- Role: the common cylinder body for fourteen air pistons that push forward through a guide plate on its front.
- Datum: middle of the front face, at height 0; x to the side, depth to the rear.
- Twelve 8 mm pistons: height 14, pitch 9, x = ±4.5 to ±49.5. Two 11 mm pistons: x = ±64, height 8.3.
- Each has a 5 mm head with a floating O-ring, a 14 mm stroke (3 for the large ones), and a spring 25 long at home. Hoses come from the rear on M3 fittings with 3 mm threads.
- Guide plate: M3 screws at x = ±18 and ±54, 3 mm dowels at ±36, all at height 4.5.
- Side frames stand 148 apart and hold the part by M3 screws and 3 mm dowels at height 16.3: screws 11 and 25 deep, dowels 4.5 and 31.5.
- A lid's tail swings down to height 19.3. Below, a heat sink's top fin ends at -0.6, from the front to 9 deep, and the fans behind it at -4.
- 3.5 bar, sometimes damp; up to 180 N net thrust to the rear.
- 1,500 a year.

At 9 mm pitch, 8 mm bores leave 1 mm of wall, too little for separate cylinders. One milled block of 6061 takes all fourteen, reamed in one set-up so that their axes stay parallel. It is 148 wide, 19 high and 36 deep.

The bores are 30 deep: a 5 mm head and the 25 mm spring. Six millimetres of floor remain for the M3 ports. Each mouth has a 30° lead-in, 0.35 wide, so the O-rings aren't cut.

The top lies 1 mm above the small bores and 0.3 below the lid's tail. At 3.5 bar that wall sees about 0.35 x 4 / 1 = 1.4 MPa.

The end holes sit high, at 16.3, which leaves 1.4 mm of metal between them and the 11 mm bores. Dowels 27 mm apart hold the block's pitch and carry the 180 N; screws only clamp. Anodising covers the bores too, against damp air.

The part in CadQuery (millimetres):

```python
"""Plunger block. x is as in the brief, y is the brief's height plus 110, and z runs forward from the rear face: the front face is at z = 36."""

import cadquery as cq

SIDES = (-1, 1)
PITCH = {3: 0.5}  # ISO 261 coarse
TIGHT = -0.02
FIT_Z = 124
FIT_PITCH = 9
RESERVOIRS = [(k - 5.5) * FIT_PITCH for k in range(12)]
CORE_HALF = 74
DOWEL_D, DOWEL_SEAT = 3, 6
LEAD_IN = (0.35, 30)  # at the mouth of each cylinder: width and angle
BLOCK_L, BLOCK_Z, BORE_DEPTH = 36, (110, 129), 30
BLOCK_SCREWS, BLOCK_DOWELS = ([(126.3, BLOCK_L / 2 + s * dy) for s in SIDES] for dy in (7, 13.5))
ROD_PLATE_SCREWS = [(s * x, 114.5) for s in SIDES for x in (18, 54)]
ROD_PLATE_DOWELS = [(s * 36, 114.5) for s in SIDES]
ROD_PLATE_DOWEL_SEAT = 6
PLUNGER_BORE = 8
SEAL_RODS = [(s * 64, 118.3) for s in SIDES]
SEAL_BORE = 11


def drill(part, face, points, d, depth=None):
    """Flat-ended holes into a face, at points measured from the part's origin."""
    return part.faces(face).workplane(origin=(0, 0, 0)).pushPoints(points).hole(d, depth)


def tap(part, face, points, d, depth):
    """Blind threaded holes, each with its tapping drill three pitches deeper."""
    part = drill(part, face, points, d, depth)
    return drill(part, face, points, d - PITCH[d], depth + 3 * PITCH[d])


def dowel_seat(side, y, z):
    """A reamed hole with a drill point, into the left or right end."""
    r = (DOWEL_D + TIGHT) / 2
    depth = DOWEL_SEAT + 1
    deep = depth + 0.3 * DOWEL_D
    return (
        cq.Workplane("XY", origin=(side * CORE_HALF, y, z))
        .polyline([(0, 0), (0, r), (-side * depth, r), (-side * deep, 0)])
        .close()
        .revolve(360, (0, 0), (1, 0))
    )


block = cq.Workplane("XY").box(
    2 * CORE_HALF, BLOCK_Z[1] - BLOCK_Z[0], BLOCK_L, centered=(True, False, False)
).translate((0, BLOCK_Z[0], 0))

width, angle = LEAD_IN
for points, d in (([(x, FIT_Z) for x in RESERVOIRS], PLUNGER_BORE), (SEAL_RODS, SEAL_BORE)):
    block = drill(block, ">Z", points, 3)
    block = (
        block.faces(">Z")
        .workplane(origin=(0, 0, 0))
        .pushPoints(points)
        .cskHole(d, d + 2 * width, 2 * angle, BORE_DEPTH)
    )

block = tap(block, ">Z", ROD_PLATE_SCREWS, 3, 8)
block = drill(block, ">Z", ROD_PLATE_DOWELS, 3 + TIGHT, ROD_PLATE_DOWEL_SEAT + 1)

for s, face in zip(SIDES, ("<X", ">X")):
    block = tap(block, face, [(s * y, z) for y, z in BLOCK_SCREWS], 3, 7)
    for y, z in BLOCK_DOWELS:
        block = block.cut(dowel_seat(s, y, z))

result = block
```
